- A quarter of the lower skin round a robot's drum. It keeps hands and dust away from the lift inside.
- Datum: drum axis, top face of the drum's floor; mm.
- It spans from the pillar at 0° to the one at 90°. Each has a flat outer face, 110 wide and 348.5 from the axis, with M5 threads 12 from its middle at heights 30, 200 and 370.
- The neighbouring quarters start at the pillars' middles, the upper skin at height 400. Behind that joint lies a strip, 717 across outside, from 17 to 73° and from height 380 to 420. It is welded to the back of this sheet, and three M5 screws through the upper skin go into it.
- The drum's floor is 720 across with flats at 700.
- The drum is lowered through a 740 opening, screw heads included.
- No load but handling. Clean-room air, wiped down often.
- Three per robot, so 36 a year.

The skin only has to keep its shape and stay clean, so I use 1.5 mm stainless 304, which needs no paint that could flake. It is cut flat by laser, holes included, then rolled and bent; at 36 a year a pressing tool would never pay.

The middle is rolled to 360 mm outside radius, flush with the floor's edge. Toward each end the sheet turns through a 15 mm radius into a flat, which lies on the pillar's face without being forced. On the round part 10 mm is left to the opening, and about 20 mm at the flats, where this sheet's screw heads are.

Two neighbours share each pillar: every sheet stops 0.5 mm short of the middle and takes its own row of three screws, 12 mm in. So one quarter comes off without loosening the next one beside it. The upper skin above it has to come off first, as the strip reaches up behind that and is screwed to it. The same 0.5 mm is left at top and bottom, which makes the sheet 399 mm high.

The model, in CadQuery:

```python
"""Lower cover. z = 0 is the underside of the drum's floor, 40 below the brief's datum."""

import cadquery as cq

M5_CLEAR = 5.5
DRUM_D, DRUM_FLATS, DRUM_CORNER = 720, 700, 15
BASE_T = 40
SEAM_Z = 440
COVER_T, COVER_GAP, COVER_SCREW_OFF = 1.5, 0.5, 12
LOWER_ROWS = (70, 240, 410)


def drum(low, high, inset=0):
    flats = DRUM_FLATS - 2 * inset
    plane = cq.Workplane("XY", origin=(0, 0, low))
    square = plane.rect(flats, flats).extrude(high - low)
    return (
        plane.circle(DRUM_D / 2 - inset)
        .extrude(high - low)
        .intersect(square)
        .edges("|Z")
        .fillet(DRUM_CORNER - inset)
    )


def cover_sheet(low, high, rows):
    """A quarter of the drum's skin, from the middle of one flat to the middle of the next."""
    low, high = low + COVER_GAP, high - COVER_GAP
    quarter = cq.Workplane("XY", origin=(COVER_GAP, COVER_GAP, low)).box(
        DRUM_D, DRUM_D, high - low, centered=False
    )
    skin = drum(low, high).cut(drum(low, high, COVER_T)).intersect(quarter)

    screws = [(COVER_SCREW_OFF, z) for z in rows]
    right = (
        cq.Workplane("YZ", origin=(DRUM_FLATS / 2, 0, 0))
        .pushPoints(screws)
        .circle(M5_CLEAR / 2)
        .extrude(-COVER_T)
    )
    back = (
        cq.Workplane("XZ", origin=(0, DRUM_FLATS / 2, 0))
        .pushPoints(screws)
        .circle(M5_CLEAR / 2)
        .extrude(COVER_T)
    )
    return skin.cut(right).cut(back)


result = cover_sheet(BASE_T, SEAM_Z, LOWER_ROWS)
```
